- Damps the noise inside the back of a screw compressor that stands against a wall; the limit is 75 dB(A) at 1 m.
- Datum: the cabinet's front left corner on the floor; x right, y back, z up.
- It lies on the rear panel, whose inner face is at y 698.5.
- Below and above, the heads of the panel's screws reach up to z 124.8 and down to z 956.2. The upper ones, M6 x 12 at x 500 and 870, y 686, go in from below once the lining is in place.
- Left: a partition with its face at x 211.5. Right: the folded lip of a removable panel, from x 989.
- The roof's rail hangs down to z 941 with its back at y 673.5.
- Cooler: x 932 to 997, z 625 to 925, back at y 690. Its hose fittings reach left to about x 862 and back past y 680.
- Warm air, traces of oil. No load but its own weight. 1,500 a year.

A wall behind the machine throws sound back, so the rear panel is lined over as much of its area as its neighbours allow. Acoustic foam, cut flat and glued on, needs no holes in the panel.

- **Thickness:** 20 mm. The roof's rail leaves 25 mm in front of the panel, so 5 mm stays free for fitting.
- **Outline:** x 212.5 to 988 and z 127 to 953. This keeps 1 mm from the partition and from the right panel's lip, and about 2 mm from the lower screws' heads. The top edge lies 3 mm below the level of the upper ones.
- **Notch:** the upper right corner is left out from x 857 and z 623. Behind the cooler only 8.5 mm is free, and the hose fittings beside it would press into the foam as well. The notch passes them by about 5 mm.
- **Notch for a screw:** the upper screw at x 500 needs 12 mm below its head to go in, and the short leg of its key 25 more; a straight edge would leave only 3. The top edge is therefore cut out there from x 480 to 520 and down to z 915, which leaves 41. The screw at x 870 goes in through the corner's notch.
- **Foam:** plain open-pored foam soaks up the oil and then feeds a fire. The lining is therefore a flame-retardant polyurethane foam with a thin oil-tight film on its face, rated UL 94 HF-1 together with the film. Tape of the same film closes the cut edges. The film costs some of the damping at the highest tones.

About 0.6 m² of foam remains: 775.5 × 826 less 131 × 330 and 40 × 38 mm.

The part in FreeCAD (millimetres):

```python
"""Rear lining."""

import FreeCAD as App
import Part
from FreeCAD import Vector

LENGTH = 1000
DEPTH = 700
SHEET = 1.5
DECK, EAVES = 120, 961  # top of the base, underside of the roof
FOAM = 20  # flame-retardant, with an oil-tight film on its face and cut edges
PARTITION_X = 211.5
COOLER = Vector(932, 50, 625)
SCREW_X, NOTCH_W, NOTCH_Z = 500, 40, 915  # an upper screw of the panel goes in through this notch, with its key


def block(x0, x1, y0, y1, z0, z1):
    return Part.makeBox(x1 - x0, y1 - y0, z1 - z0, Vector(x0, y0, z0))


foam = block(PARTITION_X + 1, LENGTH - 12, DEPTH - SHEET - FOAM, DEPTH - SHEET, DECK + 7, EAVES - 8)
foam = foam.cut(block(COOLER.x - 75, LENGTH, 0, DEPTH, COOLER.z - 2, EAVES))
foam = foam.cut(block(SCREW_X - NOTCH_W / 2, SCREW_X + NOTCH_W / 2, 0, DEPTH, NOTCH_Z, EAVES))

result = foam
Part.show(result)
```
